- Joins the spindle housing of a cutter grinder's workhead to its base, and lets it swivel all round and tilt 20° each way. The cutter must stay reachable from the front.
- Datum: the swivel axis and the base's flat top, mm.
- Base: recess 50 in diameter, 6 deep, with an M12 screw in its middle. Its index line runs from 61 to 67 in front of the axis.
- Housing: the tilt axis points backwards, 110 above the base. A flat face lies 68 behind the swivel axis. From it a 39.94 spigot reaches back to 110, with an M10 screw 34 to each side. The index line on the spigot's end face runs from 13 to 19 above the tilt axis.
- Load: about 30 kg near the swivel axis, a 25 kg cutter 200 to the right of it, and 50 N of grinding force. Stiffness matters.
- Dry abrasive dust.
- 200 a year.

To keep the front free, one upright behind the spindle carries everything. It is 74 x 40 mm and runs down into the turntable through a sloping web. The weight stresses it little: 540 N x 89 mm / 18,000 mm³, plus 250 N x 215 mm / 35,000 mm³ sideways, make about 4 N/mm². Stiffness decides instead. I estimate 12 N/µm at the spindle's nose, still to be tested.

Grey iron suits this shape, since a sand mould gives disc, web and upright in one piece.

The turntable's machined rim is 124 mm in diameter, so most of the base's index line stays visible beside it. The rim has 72 marks, one every 5°. A spigot 5.5 mm long centres it in the 6 mm recess, so the flat faces bear.

At the top, a 94 mm boss with a 40 mm bore takes the housing's spigot. Two curved slots let the M10 screws move 20° each way, and their ends limit the tilt. Lines at every 5° show it.

The part in build123d (millimetres):

```python
"""Workhead bracket. The swivel axis is z; z = 0 lies 20 below the base's flat top, and y points backwards."""

import math
from collections import namedtuple
from build123d import *

RIGHT = (1, 0, 0)
BACK = (0, 1, 0)
UP = (0, 0, 1)
HERE = Location()
CUT = Mode.SUBTRACT
PLAY = 0.06  # running fits, off the shaft
OUTER_DRAFT = 1.5
SKIN = 2  # stock on the machined faces of small castings
TICK_CUTTER, TICK_DEPTH, TICK_LENGTH, LINE_LENGTH = 1, 0.12, 4.5, 6
Screws = namedtuple("Screws", "kind d length grip way seats")
HEX = "ISO4017"
CLEARANCE = {4: 4.5, 5: 5.5, 6: 6.6, 8: 9, 10: 11, 12: 13.5}


def facing(point, way, across=None):
    """The place at a point whose z looks along way."""
    return Plane(point, x_dir=across or (BACK if abs(way[0]) > 0.9 else RIGHT), z_dir=way).location


def polar(radius, degrees):
    return radius * math.cos(math.radians(degrees)), radius * math.sin(math.radians(degrees))


CENTRE_HEIGHT = 130
FOOT_THICK = 20
CENTRE_LINE, TRUNNION = (facing((0, 0, CENTRE_HEIGHT), way) for way in (RIGHT, BACK))
WORK_TILT, UPRIGHT, UPRIGHT_X, TRUNNION_D, TRUNNION_BOLTS = 20, (68, 110), (-52, 22), 90, 34
TURNTABLE_D = 124
TURNTABLE_TOP = 38
TURNTABLE_TICKS = 72
TILT_SCALE = [TRUNNION * Rot(0, 0, a - 90) * Pos(24, 0, UPRIGHT[1]) for a in range(-WORK_TILT, WORK_TILT + 1, 5)]
WORK_PIVOT_SCREW = Screws(HEX, 12, 40, 26, UP, [(0, 0, TURNTABLE_TOP + 2)])


def ends(size):
    return (-size, size) if isinstance(size, (int, float)) else sorted(size)


def slab(sketch, zs, mode=Mode.ADD, at=HERE, draft=0):
    """A sketch drawn out between two heights."""
    low, high = ends(zs)
    with BuildPart() as feature:
        extrude(sketch, high - low, dir=UP, taper=draft)
    add(at * Pos(0, 0, low) * feature.part, mode=mode)


def prism(axis, corners, limits, mode=Mode.ADD, r=0):
    """An outline of (y, z), (x, z) or (x, y) drawn out along "x", "y" or "z"."""
    with BuildSketch() as outline:
        Polygon(*corners, align=None)
        if r:
            fillet(outline.vertices(), r)
    low, high = ends(limits)
    slab(outline.sketch, (-high, -low) if axis == "y" else (low, high), mode, {"x": Plane.YZ, "y": Plane.XZ, "z": Plane.XY}[axis].location)


def parted(axis, corners, limits, r=4):
    """A cast prism, with draft both ways from the parting at 0."""
    with BuildPart() as feature:
        with BuildSketch({"x": Plane.YZ, "y": Plane.XZ, "z": Plane.XY}[axis]) as outline:
            Polygon(*corners, align=None)
            fillet(outline.vertices(), r)
        for end in ends(limits):
            extrude(outline.sketch, abs(end), dir=tuple(end * (axis == other) for other in "xyz"), taper=OUTER_DRAFT)
    add(feature.part)


def lying(d, zs, at=HERE, r=0):
    """A cast round that lies in the parting x = 0; its ends have draft."""
    (low, high), fall = zs, d * math.tan(math.radians(OUTER_DRAFT))
    with BuildPart() as feature:
        spun([(0, low), (d, low), (d, high), (0, high)], r=r)
        prism("y", [(0, low + 0.01), (d, low + fall), (d, high - fall), (0, high - 0.01), (-d, high - fall), (-d, low + fall)], d, Mode.INTERSECT)
    add(at * feature.part)


def sharp_edges(piece, where, inside):
    """The inside or the outside corners of a piece; where picks them by their middles."""
    sides = {}
    for face in piece.faces():
        for edge in face.edges().filter_by(lambda edge: where(edge @ 0.5)):
            sides.setdefault(edge, []).append(face.normal_at(edge @ 0.5))
    return [edge for edge, normals in sides.items()
            if normals[0].get_angle(normals[-1]) > 25 and piece.solid().is_inside(edge @ 0.5 + (normals[0] - normals[-1]).normalized() / 5) == inside]


def blend(casting, r, where=lambda middle: True):
    """Rounds the inside corners of a casting."""
    fillet(sharp_edges(casting, where, inside=True), r)


def spun(corners, mode=Mode.ADD, at=HERE, r=0):
    """A section of (diameter, z) turned about z."""
    with BuildPart() as feature:
        with BuildSketch(Plane.XZ) as section:
            Polygon(*[(d / 2, z) for d, z in corners], align=None)
            if r:
                fillet([v for v in section.vertices() if v.X > 0], r)
        revolve(axis=Axis.Z)
    add(at * feature.part, mode=mode)


def steps(start, *lengths, mode=Mode.ADD, at=HERE, lead=0):
    """A stepped shaft or bore along z from start: (diameter, up to z), ...; lead chamfers both ends."""
    corners = []
    for d, end in lengths:
        corners += [(d, start), (d, end)]
        start = end
    (d0, z0), (d1, z1) = corners[0], corners[-1]
    if lead:
        corners = [(d0 - 2 * lead, z0), (d0, z0 + lead), *corners[1:-1], (d1, z1 - lead), (d1 - 2 * lead, z1)]
    spun([(0, z0), *corners, (0, z1)], mode, at)


def bore(start, *lengths, at=HERE):
    steps(start, *lengths, mode=CUT, at=at)


def turned_off(d, over, zs, at=HERE):
    """Takes away the ring between two diameters."""
    spun([(d, zs[0]), (over, zs[0]), (over, zs[1]), (d, zs[1])], CUT, at)


def slot(length, width, zs, at, mode=CUT):
    with BuildSketch() as outline:
        SlotOverall(length, width)
    slab(outline.sketch, zs, mode, at)


def arc_slot(radius, width, middle, half, zs, at=HERE):
    with BuildSketch() as outline:
        with BuildLine():
            arc = CenterArc((0, 0), radius, middle - half, 2 * half)
        SlotArc(arc, width)
    slab(outline.sketch, zs, CUT, at)


def tick_places(d, count, first=0, pitch=None):
    return [(*polar((d + TICK_CUTTER) / 2 - TICK_DEPTH, first + k * (pitch or 360 / count)), 0) for k in range(count)]


def ticks(at, zs):
    """The engraved divisions on a dial's rim."""
    with Locations(*at):
        bore(zs[0], (TICK_CUTTER, zs[1]))


def engraved(*lines):
    """Index and scale lines on a face, along the x of each place."""
    with Locations(*lines):
        slot(LINE_LENGTH, TICK_CUTTER, TICK_DEPTH, HERE)


def workhead_bracket_casting():
    inner, outer = UPRIGHT
    with BuildPart() as bracket:
        lying(55, (FOOT_THICK - 9, FOOT_THICK))
        lying(TURNTABLE_D + 2 * SKIN, (FOOT_THICK - 4, TURNTABLE_TOP + 1))
        parted("x", [(20, 30), (outer - 1, 30), (outer - 1, CENTRE_HEIGHT), (inner + 1, CENTRE_HEIGHT), (inner + 1, 77), (20, TURNTABLE_TOP)], UPRIGHT_X, r=3)
        lying(TRUNNION_D + 2 * SKIN, (inner - 3.5, outer + 3.5), TRUNNION)
        blend(bracket, 2.5, lambda at: not 20 < at.Z < 60)
    return bracket.part


inner, outer = UPRIGHT
with BuildPart() as bracket:
    add(workhead_bracket_casting())
    bore(0, (60, FOOT_THICK - 5.5))
    turned_off(50 - PLAY, 140, (0, FOOT_THICK))
    turned_off(TURNTABLE_D, 140, (0, FOOT_THICK + 9))
    ticks(tick_places(TURNTABLE_D, TURNTABLE_TICKS), (FOOT_THICK, FOOT_THICK + TICK_LENGTH))
    bore(inner - 5, (100, inner), (40, outer), (104, outer + 5), at=TRUNNION)
    for a in (0, 180):
        arc_slot(TRUNNION_BOLTS, 10.2, a, WORK_TILT, UPRIGHT, TRUNNION)
    engraved(*TILT_SCALE)
    bore(0, (CLEARANCE[WORK_PIVOT_SCREW.d], TURNTABLE_TOP - 1), (30, TURNTABLE_TOP + 2))

result = bracket.part
```
